The ankle of a prosthetic foot turns on this shaft. Distances are from the ankle's mid-plane.

- Two aluminium cheeks, from 12.3 to 22 on each side. One has a 14 H7 bore, the other 10 H7; the shaft is fixed in both.
- The 10 mm bore opens to 17.2 from 19.2 outward, with room for a circlip DIN 471 10 x 1.
- Between the cheeks a lug rocks on two PTFE-lined bushes of 14 bore.
- Load: 4.5 kN across the shaft at every step, with 27° of rocking. No click is allowed.
- A plastic cap closes each end, with a 6 mm peg, 6 long.
- Fitted from the side of the 14 mm bore.
- Splashed with water; tight up to 50 °C.
- 1,500 a year.

PTFE linings want a hard, smooth partner that doesn't rust: stainless 420, turned, hardened and ground.

The shaft is stepped, so that each seat is pressed only over its own length. The 10 mm tip and the journal, ground 0.03 under 14, slide through the first cheek and the bushes. Then head and tip enter their bores together, up to 0.039 and 0.032 oversize, which stays tight in warm aluminium.

The step bears on the inside of the second cheek and a circlip in a 9.6 groove on its outside, so the shaft can't creep.

The weakest place is the root of the tip. Half the load, 2,250 N on a lever of about 3.5 mm, bends it with some 100 MPa. A small undercut of 0.5 radius keeps that root from being sharp. If it only touched the plane of the step's face, it would start 0.13 past the step and leave the corner sharp, so it also cuts 0.2 into the face and takes the corner away. The step keeps a ring 1 wide to bear on the cheek.

A 6 mm bore right through takes both caps' pegs and saves 18% of the journal's mass. The shaft is 43.6 long, 0.2 inside each cap's seat.

The model, in CadQuery:

```python
"""Main axle. Its shoulder and a circlip hold it in the cheek with the 10 mm bore."""

import cadquery as cq

CHEEK_HALF = 23
CHEEK_GAP_HALF = 12.3
CAP_SEAT_DEPTH = 1
AXLE_D, AXLE_TIP_D, AXLE_BORE = 14, 10, 6
UNDERCUT_R, UNDERCUT_DEPTH, UNDERCUT_SINK = 0.5, 0.15, 0.2  # rounds the root of the tip: its depth in the tip, and in the shoulder's face
PRESS = {AXLE_D: 0.039, AXLE_TIP_D: 0.032}  # added to each pressed seat: s6 at its upper limit, which stays tight in the aluminium's H7 bores at 50 C
PLAY, NOSE = 0.03, 0.8  # taken off a journal, the taper on a tip
CLIP_GROOVE_D = 9.6
CLIP_GROOVE_W = 1.1
CLIP_Y = 19.3
LEAD = 0.4  # lead-in of bores and shaft ends


def turned(profile):
    """A solid of revolution about z through (radius, z) points."""
    return cq.Workplane("XZ").polyline(profile).close().revolve(360, (0, 0), (0, 1))


def shaft_profile(d, journal, tip, gap_half, half, end):
    """Pressed into both walls of a fork: the head at -half, then the journal, and a smaller tip behind a shoulder."""
    head, journal, small = (d + PRESS[d]) / 2, journal / 2, (tip + PRESS[tip]) / 2
    return [(head - LEAD, -half), (head, LEAD - half), (head, -gap_half - 0.5), (journal, -gap_half - 0.3), (journal, gap_half - 0.2), (journal - 0.2, gap_half),
            (small, gap_half), (small, end - NOSE), (small - 0.3, end)]


AXLE_HALF = CHEEK_HALF - CAP_SEAT_DEPTH - 0.2
AXLE = shaft_profile(AXLE_D, AXLE_D - PLAY, AXLE_TIP_D, CHEEK_GAP_HALF, AXLE_HALF, AXLE_HALF)
BORE_R = AXLE_BORE / 2
BORE = [(BORE_R + LEAD, AXLE_HALF), (BORE_R, AXLE_HALF - LEAD), (BORE_R, LEAD - AXLE_HALF), (BORE_R + LEAD, -AXLE_HALF)]

undercut = (
    cq.Workplane("XZ")
    .moveTo(AXLE_TIP_D / 2 - UNDERCUT_DEPTH + UNDERCUT_R, CHEEK_GAP_HALF - UNDERCUT_SINK + UNDERCUT_R)
    .circle(UNDERCUT_R)
    .revolve(360, (0, 0), (0, 1))
)
clip_groove = turned([(CLIP_GROOVE_D / 2, CLIP_Y), (AXLE_D, CLIP_Y), (AXLE_D, CLIP_Y + CLIP_GROOVE_W), (CLIP_GROOVE_D / 2, CLIP_Y + CLIP_GROOVE_W)])

result = turned(AXLE + BORE).cut(undercut).cut(clip_groove)
```
